- A hose tee screws into each of the two oil ports of a steering cylinder. This part locks the tee once it has been aimed, and presses a washer onto the O-ring in the port's mouth.
- Tee: nickel-plated brass. Its stem has an M14 × 1.5 thread from 2 to 6.7 mm below the tee's shoulder, then a plain waist.
- Washer: 22 mm outside, 1.5 mm thick, lying on the port's face.
- Space: the shoulder stands up to 9.5 mm from the port's face, washer included. Aiming can take up to one turn, 1.5 mm, of this.
- Tightened with a spanner to 20 Nm.
- Oil at 105 bar acts on the 15.8 mm O-ring seat, which makes 2.1 kN.
- Salt spray.
- 4,000 a year, two per cylinder.

The height comes from the aiming turn. From 9.5 mm, the washer takes 1.5 mm and one turn of the tee another 1.5 mm, which leaves 6.5 mm for the nut. A taller nut would meet the tee's shoulder before the turn was complete.

It is threaded M14 × 1.5 right through and grips 4.5 to 4.7 mm of the stem's thread, about three turns. With the usual friction factor of 0.2, 20 Nm gives 20 / (0.2 × 0.014) = 7.1 kN of clamp, against 2.1 kN from the oil.

I turn it from 11/16 in hexagon bar, so the spanner flats need no milling. C360 brass cuts freely, and with nickel plating it matches the tee, so salt water finds no second metal in the thread. Both faces have bevelled corners, so either may go against the washer.

The part in CadQuery (millimetres):

```python
"""Tee locknut."""

import math

import cadquery as cq

PORT = 14
TEE_NUT_AF = 17.462
TEE_NUT_T = 6.5


def turned(*profile):
    """A body of revolution about z, from (diameter, z) points."""
    return (
        cq.Workplane("XZ")
        .polyline([(d / 2, z) for d, z in profile])
        .close()
        .revolve(360, (0, 0), (0, 1))
    )


def hexagon(flats, height):
    return (
        cq.Workplane("XY")
        .polygon(6, flats / math.cos(math.pi / 6))
        .extrude(height)
        .intersect(turned((0, 0), (flats - 0.4, 0), (flats + 3, 1), (flats + 3, height - 1), (flats - 0.4, height), (0, height)))
    )


nut = hexagon(TEE_NUT_AF, TEE_NUT_T).faces(">Z").workplane(origin=(0, 0, 0)).hole(PORT)

result = nut
```
